This part joins the robot's turntable to the turning case of its base reducer, and the whole arm hangs on it. Heights are from the turntable's downward seat; angles run anticlockwise from the first reducer hole, seen from above.

- Turntable: recess 336 mm across and 11 deep, sixteen M6 threads on a 320 circle, the first at 11.25 degrees, a 6 mm dowel at radius 160 and 90 degrees.
- Reducer: its flange rests level with the seat. Pilot 198.98 mm, with an O-ring 8 mm below the seat; fourteen 11 mm holes on a 233 circle. A bearing above centres the turntable.
- End stop: an M20 screw at radius 115, opposite the dowel, head down, takes 21 kN sideways.
- Setting pin: 6 mm, passes at radius 160, 67.5 degrees from the first reducer hole.
- Fixed base below: a roller reaches up to 24 mm under the seat. Outside 267 mm diameter, stay above 21 mm under it.

Torque peaks at 2,450 N m and tilting moment at 3,060 N m. Grease above must not leak. We build 300 a year.

The plate takes large threads, a sealing bore and a tilting load in little height, so I make it from C45 steel: a laser-cut ring, turned, then drilled in a jig and blackened.

It is stepped. The hub is 262 mm across and 21 thick, which gives the M10 and M20 threads their length and stays 3 mm above the roller. The rim is 11 thick and fills the recess.

The bore is 199.06 mm, a close fit on the reducer, and its wall seals the reducer's O-ring. The outside is 335.8 mm, loose in the recess, because the bearing above does the centring. A groove for a 3 mm O-ring lies in the top face, inside the rim screws. The M10 and M20 threads run right through to the underside, so their screws go into degreased threads with medium threadlocker, which keeps the grease in.

Sixteen M6 screws share the tilt: 4 × 3,060 / (16 × 0.32) = 2.4 kN each at most. The M20 thread sits midway between two reducer screws.

The part in build123d (millimetres):

```python
"""J1 plate."""

import math
from typing import NamedTuple
from build123d import *

EDGE = 0.5
TIGHT = 0.02
WIDE = 0.06
LOOSE = 0.2
PITCH = {3: 0.5, 4: 0.7, 5: 0.8, 6: 1, 8: 1.25, 10: 1.5, 12: 1.75, 20: 2.5}
TAP_DRILL = {3: 2.5, 4: 3.3, 5: 4.2, 6: 5, 8: 6.8, 10: 8.5, 12: 10.2, 20: 17.5}
CLEARANCE = {3: 3.4, 4: 4.5, 5: 5.5, 6: 6.6, 8: 9, 10: 11, 12: 13.5, 20: 22}
COUNTERBORE = {3: 6, 4: 8, 5: 9.5, 6: 11}
DOWEL_D = 6
DOWEL_L = 16
ZERO_PIN = 6


def polar(radius, angle, centre=(0, 0)):
    return centre[0] + radius * math.cos(math.radians(angle)), centre[1] + radius * math.sin(math.radians(angle))


def circle(pcd, count, centre=(0, 0), start=0.5):
    """A bolt circle that starts half a pitch off its first axis."""
    return [polar(pcd / 2, (k + start) * 360 / count, centre) for k in range(count)]


class Cycloid(NamedTuple):
    """A cycloidal reducer. Depths run back from the carrier's face."""

    flange_d: float
    pilot_d: float
    carrier_d: float
    bore: float
    length: float
    flange: tuple
    seal_depth: float
    case_bolts: list
    case_m: int
    carrier_bolts: list
    carrier_m: int
    dowel: list
    face_seal_d: float


J1_GEAR = Cycloid(250, 199, 176, 91, 68, (25, 47), 17, circle(233, 14, start=0), 10, circle(138, 9), 12, [(69, 0)], 105)  # size 120C
STOP_M, STOP_R, STOP_ANGLE = 20, 115, 90  # on J1 the head of a screw in the plate runs round the base, and meets a roller from either side
J1_ZERO_R = 160
J1_ZERO_ANGLE = 67.5
RIM_Z = 179
PLATE_D, PLATE_TOP, PLATE_HUB_D, PLATE_UNDER, PLATE_SEAL_D = 336, 190, 262, 169, 292
RIM_BOLTS, RIM_DOWEL = circle(320, 16), [(0, 160)]
WAYS = {"+X": (1, 0, 0), "-X": (-1, 0, 0), "+Y": (0, 1, 0), "-Y": (0, -1, 0), "+Z": (0, 0, 1), "-Z": (0, 0, -1)}


def point(way, level, at=(0, 0)):
    """level is the coordinate along way's axis; at gives the other two in the order x, y, z."""
    xyz = list(at)
    xyz.insert("XYZ".index(way[1]), level)
    return Vector(*xyz)


def spot(way, level, at=(0, 0)):
    """A place on a face, with z out of the face."""
    return Plane(point(way, level, at), (0, 1, 0) if way[1] == "X" else (1, 0, 0), WAYS[way]).location


def spots(way, level, pattern):
    return [spot(way, level, at) for at in pattern]


def broken(profile, edge=EDGE):
    """A closed profile of (diameter, z), anticlockwise, with its outside corners chamfered. A third number is that corner's own chamfer."""
    out = []
    for k, (d, z, *own) in enumerate(profile):
        here = Vector(d / 2, z)
        before, after = (Vector(p[0] / 2, p[1]) - here for p in (profile[k - 1], profile[(k + 1) % len(profile)]))
        size = own[0] if own else edge
        if d and size and after.normalized().cross(before.normalized()).Z > 0.9:
            out += [(2 * p.X, p.Y) for p in (here + before.normalized() * size, here + after.normalized() * size)]
        else:
            out.append((d, z))
    return out


def outline(points, plane=Plane.XY, radius=0):
    with BuildSketch(plane) as sketch:
        Polygon(*points, align=None)
        if radius:
            fillet(sketch.vertices(), radius)
    return sketch.sketch


def section(profile, edge=EDGE):
    """The half section of a turned piece."""
    return outline([(d / 2, z) for d, z in broken(profile, edge)], Plane.XZ)


class Holes(NamedTuple):
    """A pattern of holes, drilled from the side way into the face at level."""

    way: str
    level: float
    at: list
    d: float
    depth: float
    kind: str = "drill"  # or "tap", "ream"
    through: bool = False
    sink: tuple = ()  # counterbore: diameter, depth
    fine: float = 0  # the pitch of a fine thread
    run: float = 0  # the tap drill runs on to this depth
    cone: float = 0  # diameter of a countersink
    frame: Location = Location()  # of a hole that stands at a slant

    @property
    def pitch(self):
        return self.fine or PITCH[self.d]

    @property
    def places(self):
        return [self.frame * place for place in spots(self.way, self.level, self.at)]


def tapped(way, level, at, m, depth, through=False):
    return Holes(way, level, at, m, depth, "tap", through)


def clear(way, level, at, m, depth, sink=0):
    return Holes(way, level, at, CLEARANCE[m], depth, "drill", True, (COUNTERBORE[m], sink) if sink else ())


def reamed(way, level, at, depth, d=DOWEL_D, through=False, tight=False):
    return Holes(way, level, at, d - TIGHT * tight, depth, "ream", through)


def pilot_drill(holes):
    """Diameter and full-diameter depth of the drill that goes first."""
    if holes.kind == "tap":
        return holes.d - holes.fine if holes.fine else TAP_DRILL[holes.d], max(holes.run, holes.depth + 2.5 * holes.pitch)
    return (round(holes.d - 0.2, 1), holes.depth + 1) if holes.kind == "ream" else (holes.d, holes.depth)


def sink_holes(d, depth):
    Cylinder(d / 2, depth, align=(Align.CENTER, Align.CENTER, Align.MAX), mode=Mode.SUBTRACT)


def drill(*patterns):
    for holes in patterns:
        with Locations(*holes.places):
            sink_holes(holes.d, holes.depth)
            if holes.kind != "drill" and not holes.through:
                sink_holes(*pilot_drill(holes))
            if holes.sink:
                sink_holes(*holes.sink)
            if holes.cone:
                Cone(0, holes.cone / 2, holes.cone / 2, align=(Align.CENTER, Align.CENTER, Align.MAX), mode=Mode.SUBTRACT)


def gland_size(cord):
    """Width and depth of the groove for an O-ring of that cord."""
    return 1.4 * cord, 0.8 * cord


def face_groove(ring_bore, z, cord, up=True):
    """An O-ring groove in a face that looks up, or down."""
    width, depth = gland_size(cord)
    mean, low = ring_bore + cord, z - depth * up
    revolve(section([(mean - width, low), (mean + width, low), (mean + width, low + depth), (mean - width, low + depth)], 0), Axis.Z, mode=Mode.SUBTRACT)


J1_ZERO = [polar(J1_ZERO_R, J1_ZERO_ANGLE)]
PLATE_T, PLATE_RIM_T = PLATE_TOP - PLATE_UNDER, PLATE_TOP - RIM_Z
PLATE_BORE = J1_GEAR.pilot_d + WIDE
J1_PLATE = [(PLATE_BORE, -PLATE_T), (PLATE_HUB_D, -PLATE_T), (PLATE_HUB_D, -PLATE_RIM_T), (PLATE_D - LOOSE, -PLATE_RIM_T), (PLATE_D - LOOSE, 0, 1), (PLATE_BORE, 0, 1)]
J1_PLATE_HOLES = {
    "case screws": tapped("+Z", 0, J1_GEAR.case_bolts, 10, PLATE_T, True),
    "stop screw": tapped("+Z", 0, [polar(-STOP_R, STOP_ANGLE)], STOP_M, PLATE_T, True),
    "rim dowel": reamed("+Z", 0, RIM_DOWEL, DOWEL_L / 2, tight=True),
    "zero pin's way": clear("+Z", 0, J1_ZERO, ZERO_PIN, PLATE_RIM_T),
    "rim screws": clear("-Z", -PLATE_RIM_T, RIM_BOLTS, 6, PLATE_RIM_T),
}

with BuildPart() as part:
    revolve(section(J1_PLATE), Axis.Z)
    face_groove(PLATE_SEAL_D, 0, 3)
    drill(*J1_PLATE_HOLES.values())

result = part.part
```
